Oil that returns to a hydraulic tank should settle and lose its air before the pump draws it in again. Here the return pipe and the suction strainer stand only 145 mm apart, so I want a partition between them.

Measure from the middle of the front wall's inner face, on the floor. The tank is 648 mm wide and 895 mm long inside, its lid lies 296 mm above the floor, and the oil stands 196 mm deep. The return pipe, 28 mm in diameter with a 24 mm bore, rises 48 mm to the right and 90 mm back, and ends open upward 76 mm above the floor. The strainer, 86 mm in diameter, hangs 97 mm to the left and 100 mm back. The rear wall has a 200 mm cleanout hole in its middle, through which both halves must be reached.

The partition goes onto the floor before the front wall is fitted. The pump moves 51 L/min, so the oil pushes only lightly. Twenty tanks are built each year.

An upright sheet sends the oil the long way round, and a level plate on its side turns the return pipe's jet aside. The sheet stands 20 mm to the right of the middle, between pipe and strainer, and runs lengthwise for 650 mm. Returning oil must go round its rear end and come back, about 1,130 mm instead of 145 mm.

It is 290 mm high, which leaves 6 mm under the lid. A height of 200 mm, 4 mm more than the oil's depth, would part still oil, but is too low beside the return pipe: 51 L/min leave its bore upward at 1.9 m/s, and the 120 mm of oil over its mouth, five bores, hardly slow them. Left alone, the jet could spout up to 180 mm above the surface, where it would take in air and fall over the sheet. More height alone won't do, since the lid lies only 100 mm above the oil and would spread the spout through any gap under it. So a level plate, 100 mm long, 80 mm wide and 3 mm thick, is welded to the sheet's right side 40 mm above the pipe's mouth, with the pipe at the middle of its length. The plate turns the jet aside under 77 mm of oil, and the sheet, 94 mm higher than the oil, holds back what still wells up. At the rear, 240 mm stays open. The oil passes there, and a hand from the cleanout hole reaches both sides.

At the front it stops 5 mm short of the wall, which is fitted later and so needs no matching. Little oil takes that slot while the rear is wide open.

With oil on both sides the sheet carries hardly any load, so 3 mm S235 is ample. The jet pushes the plate with less than 2 N, so the same steel does there. Both are laser-cut without holes or bends and welded together; then the sheet is welded to the floor, and all is painted with the tank.

CAD program (FreeCAD, mm):

```python
"""Tank baffle, drawn lying down: x runs to the tank's rear, y up and z to the right.

The origin is the middle of its lower edge, 20 mm to the right of the brief's datum and 330 mm back.
"""

import FreeCAD as App
import Part
from FreeCAD import Vector

sheet = Part.makeBox(650, 290, 3, Vector(-650 / 2, 0, -3 / 2))
# The plate lies 40 mm above the return pipe's mouth, with the pipe at the middle of its length
plate = Part.makeBox(100, 3, 80, Vector(90 - 330 - 100 / 2, 76 + 40, 3 / 2))
result = sheet.fuse(plate)
Part.show(result)
```
